This is the middle body of a 70 mm square servo motor. It holds the stator stack and joins the front flange to the brake housing. Datum: motor axis and front face, z rearward.

- Length 104 mm; outside flush with 70 mm square neighbours, corner radius 6.
- Both ends take spigots 61.96 mm across and 6 mm long, each with an O-ring.
- Steel stack 62.09 mm across, z = 21 to 72, inserted from the rear with a 60.8 mm insulator ahead of it. It must stay tight when 100 K warmer, at 4.74 N m.
- A 3 mm guide pin at the bottom, z = 68.
- Four M4 flange screws at radius 34.8 mm (30, 120, 210, 300 degrees), reaching 7.3 mm in.
- Four M4 x 65 screws at x, y = ±29.5 mm, put in from the front, to thread at least 8 mm into the rear neighbour.
- M5 mounting screws with 10 mm washers at x, y = ±26.5 mm, fitted from behind the flange.
- 5,000 a year; must conduct the winding's heat.

A constant section with long passages suits an extrusion. In 6061-T6 it conducts heat well, and the four tie-screw passages come with the profile. It is sawn, then bored to 62.00 mm, which grips the stack by 0.09 mm. At 100 K warmer 0.02 mm remains. Even reckoned with a 1.4 mm wall all round and a friction of 0.15, that holds about 45 N m.

The stack stops on a shoulder of 61.2 mm bore, which the 60.8 mm insulator still passes. A small undercut behind it lets the first sheet sit flat.

The corners are milled away for 43 mm, leaving 5.1 mm round each M5 axis. These reliefs also admit the tie screws: their heads sink 4.3 mm into spot faces at the ends, so 8.8 mm of thread engages. Lead-ins at both bores protect the O-rings. The flange screws have 10 mm of thread in 12 mm holes. Two shallow flutes run along the left face and two along the right.

CAD program (build123d, mm):

```python
"""Stator housing."""

from math import cos, radians, sin
from build123d import *

SQUARE, CORNER_R = 70, 6
HALF = SQUARE / 2
HOUSING_AT = 9
BRAKE_HOUSING_AT = 113
BORE = 62
LEAD_IN = 0.5
LEAD_IN_L = 1.2
CORNER_SCREWS = 59  # square of the tie screws
STOCK = 0.5
M4 = 4
M4_CORE = 3.3
M4_CLEAR = 4.5
M4_SINK_D = 7.5
M4_SINK = 4.3
M4_THREAD = 10
M4_DRILL = 12
FLANGE_SCREW_R, FLANGE_SCREW_ANGLE = 34.8, 30
LIGHTENING_D, LIGHTENING_R, LIGHTENING_ANGLE = 4.5, 35, 62  # cored in the flange, extruded in the housing
HOUSING_L = BRAKE_HOUSING_AT - HOUSING_AT
FLUTE_W, FLUTE_DEEP, FLUTE_PITCH, FLUTE_R = 6, 1.6, 22, 0.5
RELIEF_L, RELIEF_W, RELIEF_R = 43, 14, 6.5  # room for an ISO 4762 M5 with its ISO 7089 washer
SPOT_DEEP, SPOT_W, SPOT_R = 0.5, 12.5, 10
STOP_D, STOP_L, STOP_RAMP, STOP_UNDERCUT = 61.2, 3, 1.5, 0.25  # the shoulder that the stator stops on
SHEET_T = 0.5
SHEETS = 102
STACK_AT = 30
STACK_L = SHEETS * SHEET_T
STACK_END = STACK_AT + STACK_L
STATOR_PIN_HOLE = 2.98
STATOR_PIN_AT = STACK_END - 4  # it guides the stack's notch from below while the stack drops in


def polar(radius, angle):
    return radius * cos(radians(angle)), radius * sin(radians(angle))


def level(z):
    return Plane.XY.offset(z)


def section(*points):
    """A half section to revolve about z: (radius, z), or (radius, z, fillet)."""
    with BuildSketch(Plane.XZ) as half:
        Polygon(*[p[:2] for p in points], align=None)
        for p in points:
            if len(p) == 3:
                fillet(half.vertices().sort_by_distance((p[0], p[1], 0))[0], p[2])
    return half.sketch


def circles(diameter, places, plane=Plane.XY):
    with BuildSketch(plane) as pattern:
        with Locations(*places):
            Circle(diameter / 2)
    return pattern.sketch


def grid(width, height):
    return [(sx * width / 2, sy * height / 2) for sx, sy in ((1, 1), (-1, 1), (-1, -1), (1, -1))]


def around(radius, count, start=0):
    return [polar(radius, start + k * 360 / count) for k in range(count)]


FLANGE_SCREWS = around(FLANGE_SCREW_R, 4, FLANGE_SCREW_ANGLE)
LIGHTENING = around(LIGHTENING_R, 4, LIGHTENING_ANGLE)
CORNERS = grid(CORNER_SCREWS, CORNER_SCREWS)


def housing_profile(bore):
    """The extruded section: two flutes a side, and a passage for a tie screw in each corner."""
    with BuildSketch() as profile:
        RectangleRounded(SQUARE, SQUARE, CORNER_R)
        with GridLocations(SQUARE, FLUTE_PITCH, 2, 2):
            Rectangle(2 * FLUTE_DEEP, FLUTE_W, mode=Mode.SUBTRACT)
        fillet([v for v in profile.vertices() if abs(v.Y) < FLUTE_PITCH], FLUTE_R)
        Circle(bore / 2, mode=Mode.SUBTRACT)
        with Locations(*CORNERS):
            Circle(M4_CLEAR / 2, mode=Mode.SUBTRACT)
        with Locations(*LIGHTENING):
            Circle(LIGHTENING_D / 2, mode=Mode.SUBTRACT)
    return profile.sketch


def housing_bore_line():
    """From the rear: lead-in, stator seat, undercut and stop, front seat, lead-in."""
    r, stop = BORE / 2, STACK_AT - HOUSING_AT
    return [(r + LEAD_IN, HOUSING_L), (r, HOUSING_L - LEAD_IN_L), (r, stop + STOP_RAMP), (r + STOP_UNDERCUT, stop + LEAD_IN), (r + STOP_UNDERCUT, stop), (STOP_D / 2, stop),
            (STOP_D / 2, stop - STOP_L), (r, stop - STOP_L - STOP_RAMP), (r, LEAD_IN_L), (r + LEAD_IN, 0)]


with BuildPart() as housing:
    extrude(housing_profile(STOP_D - STOCK), HOUSING_L)
    revolve(section(*housing_bore_line(), (0, 0), (0, HOUSING_L)), Axis.Z, mode=Mode.SUBTRACT)
    extrude(circles(STATOR_PIN_HOLE, [(0, STATOR_PIN_AT - HOUSING_AT)], Plane.XZ), HALF, mode=Mode.SUBTRACT)
    # Corner reliefs for the mounting bolts, with the tie screws' seats at their ends
    for width, radius, depth in ((RELIEF_W, RELIEF_R, RELIEF_L), (SPOT_W, SPOT_R, RELIEF_L + SPOT_DEEP)):
        with BuildSketch():
            with GridLocations(SQUARE, SQUARE, 2, 2):
                RectangleRounded(2 * width, 2 * width, radius)
        extrude(amount=depth, mode=Mode.SUBTRACT)
    extrude(circles(M4_SINK_D, CORNERS, level(RELIEF_L)), SPOT_DEEP + M4_SINK, mode=Mode.SUBTRACT)
    extrude(circles(M4, FLANGE_SCREWS), M4_THREAD, mode=Mode.SUBTRACT)
    extrude(circles(M4_CORE, FLANGE_SCREWS), M4_DRILL, mode=Mode.SUBTRACT)

result = housing.part
```
